The upper half of a small robot's gearbox closes on its base at the motor's axis plane; the main shaft's axis in that plane is zero, x along the motor. It guides a 3 mm main shaft ending 4.85 up, and two 2 mm shafts at (±6.5, 10.1) that pass through to pulleys 14 across, 5.2 to 10.7 up; gears need room to 3.3 up within x -10.8 to 15.5, y -10.8 to 24.8. It also holds a motor 20.1 round, 15.1 over its flats and 25 long, axis at y 20.6, front at x 17.1, with a boss 6.1 across in front, terminals behind and a belt crossing 8.2 up. 2.6 mm screws come at (-16.4, -6), (-16.4, 18), (21, -6), and 2.2 mm ones at (32, 6.2), (32, 35). On top sits a button's board, underside 11.65 up, with 1.7 mm screws at (±9.5, -7.5). Gear forces reach 14 N at stall; 100,000 a year.

The shafts turn slowly under small forces, so they can run in the cover itself. Acetal, moulded, serves as housing and bearing at once. The main shaft fills 4.4 of its bore's length: 14 / (3 x 4.4) = 1.1 MPa at stall. That bore is closed above, while the two pulley shafts pass through. Their bores are only 1.8 long, but even the whole 14 N on one would give 14 / (2 x 1.8) = 3.9 MPa, which acetal stands.

Walls are 1.6 thick and the roof is 1.5, which leaves the pulleys free above it. Over the motor the belt leaves no height for a roof, since the motor's flat already stands 7.55 up. The cover therefore grips only the round shoulders and leaves the upper flat open; the hump ends level with it, 0.65 under the belt.

Two ribs ahead of and behind the pulleys carry the button's board against the finger, and two bosses take its screws. Two pegs near corners of the base guide the cover on, but only along x: they stand 0.2 off the side walls and 1.4 off the front and rear ones. Along y the motor lines up the halves, by its boss and its round shoulders. The bores can still lie about 0.2 apart, and the shafts lean to suit: over the 10 between its bearings the main shaft needs 0.2 x 4.4 / 10 = 0.09 of its bore's 0.15 play. Ears take the five screws.

The part in FreeCAD (millimetres):

```python
"""Gearbox cover. The brief's zero lies at (0, 90, 43.75) here; z points up."""

import math
import FreeCAD as App
import Part
from FreeCAD import Vector

DRAFT = 0.6  # inside walls, bosses and ribs
WELL_WALL = 2
THIN = 1.6  # inner mouldings
PLAY = 0.15  # on the diameter of a greased plain bore
BIG, SMALL, MINI = 2.6, 2.2, 1.7  # tapping screws
PILOT = {BIG: 2.05, SMALL: 1.75, MINI: 1.3}
CLEAR = {BIG: 2.9, SMALL: 2.5, MINI: 2}
BOSS = {BIG: 5.6, SMALL: 4.8, MINI: 4}
RADIUS = 140
BUTTON_Y = 99.5
SWIVEL_Y = 90
WELL_Z = 33
WELL_TOP = WELL_Z + WELL_WALL
SHAFT_D = 3
MODULE = 0.5
WORM_WHEEL_TEETH = 32
PINION_TEETH = 12
OUTPUT_TEETH = 36
PULLEY_TEETH = 26
WORM_D = 5
PULLEY_X = MODULE * PULLEY_TEETH / 2
PULLEY_Y = SWIVEL_Y + math.sqrt((MODULE * (PINION_TEETH + OUTPUT_TEETH) / 2) ** 2 - PULLEY_X**2)
WORM_Y = PULLEY_Y + (MODULE * WORM_WHEEL_TEETH + WORM_D) / 2
MOTOR_D = 20.1
MOTOR_FLATS = 15.1
MOTOR_L = 25
MOTOR_BOSS = 6.1
MOTOR_X = 17.1  # its front face
BOX_FLOOR = WELL_TOP + 1.2
SPLIT = BOX_FLOOR + MOTOR_FLATS / 2  # the gearbox parts on the motor's axis
BOX_ROOM = (-10.8, MOTOR_X - THIN, 79.2, 114.8)
BOX_CEILING, BOX_TOP = 47.1, 48.6
BOX_MOUNTS = [(-16.4, 84), (-16.4, 108), (21, 84)]
BOX_SCREWS = [(32, WORM_Y + s * 14.4) for s in (-1, 1)]
PIN_D = 2
KEY_BOARD_Z = 55.4
KEY_HOLES = [(-9.5, -17), (9.5, -17)]
KEY_RESTS = (-9, 9)  # two ribs on the gearbox carry the board, ahead of the switch and behind it


def discs(d, spots, z0, z1, draft=None):
    """Round prisms, at full size on z0, leaning in towards z1. Sides up to 3 high stay square."""
    height = abs(z1 - z0)
    if draft is None:
        draft = DRAFT if height > 3 else 0
    way = Vector(0, 0, math.copysign(1, z1 - z0))
    if not draft:
        return [Part.makeCylinder(d / 2, height, Vector(x, y, z0), way) for x, y in spots]
    end = d / 2 - height * math.tan(math.radians(draft))
    return [Part.makeCone(d / 2, end, height, Vector(x, y, z0), way) for x, y in spots]


def span(x0, x1, y0, y1, z, r=0):
    """A rectangle on height z, its corners rounded by r."""
    if not r:
        return Part.makePolygon([Vector(x0, y0, z), Vector(x1, y0, z), Vector(x1, y1, z), Vector(x0, y1, z), Vector(x0, y0, z)])
    k = r * (1 - math.sqrt(0.5))
    curves = [
        Part.LineSegment(Vector(x0 + r, y0, z), Vector(x1 - r, y0, z)),
        Part.Arc(Vector(x1 - r, y0, z), Vector(x1 - k, y0 + k, z), Vector(x1, y0 + r, z)),
        Part.LineSegment(Vector(x1, y0 + r, z), Vector(x1, y1 - r, z)),
        Part.Arc(Vector(x1, y1 - r, z), Vector(x1 - k, y1 - k, z), Vector(x1 - r, y1, z)),
        Part.LineSegment(Vector(x1 - r, y1, z), Vector(x0 + r, y1, z)),
        Part.Arc(Vector(x0 + r, y1, z), Vector(x0 + k, y1 - k, z), Vector(x0, y1 - r, z)),
        Part.LineSegment(Vector(x0, y1 - r, z), Vector(x0, y0 + r, z)),
        Part.Arc(Vector(x0, y0 + r, z), Vector(x0 + k, y0 + k, z), Vector(x0 + r, y0, z)),
    ]
    return Part.Wire([c.toShape() for c in curves])


def prism(x0, x1, y0, y1, z0, z1, r=0):
    """The rectangle at full size on z0, drawn to z1 with its sides leaning in. Sides up to 3 high stay square."""
    root = span(x0, x1, y0, y1, z0, r)
    height = abs(z1 - z0)
    if height <= 3:
        return Part.Face(root).extrude(Vector(0, 0, z1 - z0))
    lean = height * math.tan(math.radians(DRAFT))
    tip = span(x0 + lean, x1 - lean, y0 + lean, y1 - lean, z1, r - lean if r else 0)
    return Part.makeLoft([root, tip], True, True)


def pads(w, l, r, spots, z0, z1):
    return [prism(x - w / 2, x + w / 2, y - l / 2, y + l / 2, z0, z1, r) for x, y in spots]


def along_x(corners, x0, x1):
    """A polygon of (y, z) drawn from x0 to x1."""
    points = [Vector(x0, y, z) for y, z in corners]
    return Part.Face(Part.makePolygon(points + points[:1])).extrude(Vector(x1 - x0, 0, 0))


def bosses(body, screw, spots, root, tip, floor):
    """Screw bosses from root to tip, cored down to floor, with a lead-in."""
    way = math.copysign(1, tip - root)
    body = body.fuse(discs(BOSS[screw], spots, tip, root, -DRAFT))
    body = body.cut(discs(PILOT[screw] + 0.05, spots, tip, floor, DRAFT))
    return body.cut(discs(PILOT[screw] + 0.6, spots, tip, tip - way * 0.4, 40))


def mirrored(x, y):
    return [(-x, y), (x, y)]


def gearbox_plan(wall, z0, z1):
    x0, x1, y0, y1 = BOX_ROOM
    return prism(x0 - wall, x1 + wall, y0 - wall, y1 + wall, z0, z1, 2 + wall)


def motor_bay(wall, z0, z1):
    half = MOTOR_D / 2 + 0.15 + wall
    return prism(MOTOR_X - 0.1 - wall, MOTOR_X + MOTOR_L + 0.2 + wall, WORM_Y - half, WORM_Y + half, z0, z1)


def gearbox_ears(z0, z1):
    return pads(12, 6.4, 3.1, [(x + math.copysign(2.8, -x), y) for x, y in BOX_MOUNTS], z0, z1)


def motor_openings():
    """The seat of the motor's boss, and the window for its terminals."""
    back = MOTOR_X + MOTOR_L
    seat = Part.makeCylinder((MOTOR_BOSS + 0.1) / 2, 4, Vector(MOTOR_X - 3, WORM_Y, SPLIT), Vector(1, 0, 0))
    window = [(WORM_Y - 8.8, SPLIT), (WORM_Y - 8.2, SPLIT - 3.4), (WORM_Y + 8.2, SPLIT - 3.4), (WORM_Y + 8.8, SPLIT), (WORM_Y + 8.2, SPLIT + 3.4), (WORM_Y - 8.2, SPLIT + 3.4)]
    return [seat, along_x(window, back - 1, back + 3)]


swivel, pins, top = (0, SWIVEL_Y), mirrored(PULLEY_X, PULLEY_Y), BOX_FLOOR + MOTOR_FLATS
x0, x1, y0, y1 = BOX_ROOM

cover = gearbox_plan(THIN, SPLIT, BOX_TOP)
hump = along_x([(WORM_Y - 13, SPLIT), (WORM_Y - 13, SPLIT + 2), (WORM_Y - 9.2, top), (WORM_Y + 9.2, top), (WORM_Y + 13, SPLIT + 2), (WORM_Y + 13, SPLIT)], 0, RADIUS)
cover = cover.fuse(hump.common(motor_bay(THIN, SPLIT, top + 1)))
ears = gearbox_ears(SPLIT, SPLIT + THIN)
ears += pads(6, 8, 2, [(x, y + math.copysign(1, WORM_Y - y)) for x, y in BOX_SCREWS], SPLIT, SPLIT + THIN)
cover = cover.fuse(ears).removeSplitter()
cover = cover.cut(gearbox_plan(0, SPLIT, BOX_CEILING))

# the motor's round shoulders are held; its upper flat lies open, under the belt
motor = Part.makeCylinder((MOTOR_D + 0.05) / 2, RADIUS, Vector(0, WORM_Y, SPLIT), Vector(1, 0, 0))
motor = motor.fuse(Part.makeBox(RADIUS, 15, top + 1 - SPLIT, Vector(0, WORM_Y - 7.5, SPLIT)))
cover = cover.cut(motor.common(motor_bay(0, SPLIT, top + 1)))
cover = cover.cut(motor_openings())

details = discs(SHAFT_D + 3, [swivel], BOX_CEILING, SPLIT + 0.45)
details += discs(SHAFT_D + 3, [swivel], BOX_TOP, BOX_TOP + 1.7)
details += discs(PIN_D + 2.4, pins, BOX_TOP, BOX_TOP + 0.3)
details += discs(2.4, [(x0 + 1.4, y1 - 2.6), (x1 - 1.4, y0 + 2.6)], BOX_CEILING, SPLIT - 1.2)  # pegs in the base's corners
# seats of the button's board
for y in KEY_RESTS:
    details.append(prism(x0 - THIN / 2, x1 + THIN / 2, BUTTON_Y + y - 0.65, BUTTON_Y + y + 0.65, BOX_TOP, KEY_BOARD_Z))
cover = cover.fuse(details).removeSplitter()
cover = bosses(cover, MINI, [(x, BUTTON_Y + y) for x, y in KEY_HOLES], BOX_TOP, KEY_BOARD_Z, BOX_TOP + 1.6)

holes = discs(SHAFT_D + PLAY, [swivel], BOX_TOP + 0.3, SPLIT, 0)
holes += discs(PIN_D + PLAY, pins, BOX_TOP + 1, SPLIT, 0)
holes += discs(CLEAR[BIG], BOX_MOUNTS, SPLIT, SPLIT + THIN)
holes += discs(CLEAR[SMALL], BOX_SCREWS, SPLIT, SPLIT + THIN)
cover = cover.cut(holes)

result = cover.removeSplitter()
Part.show(result)
```
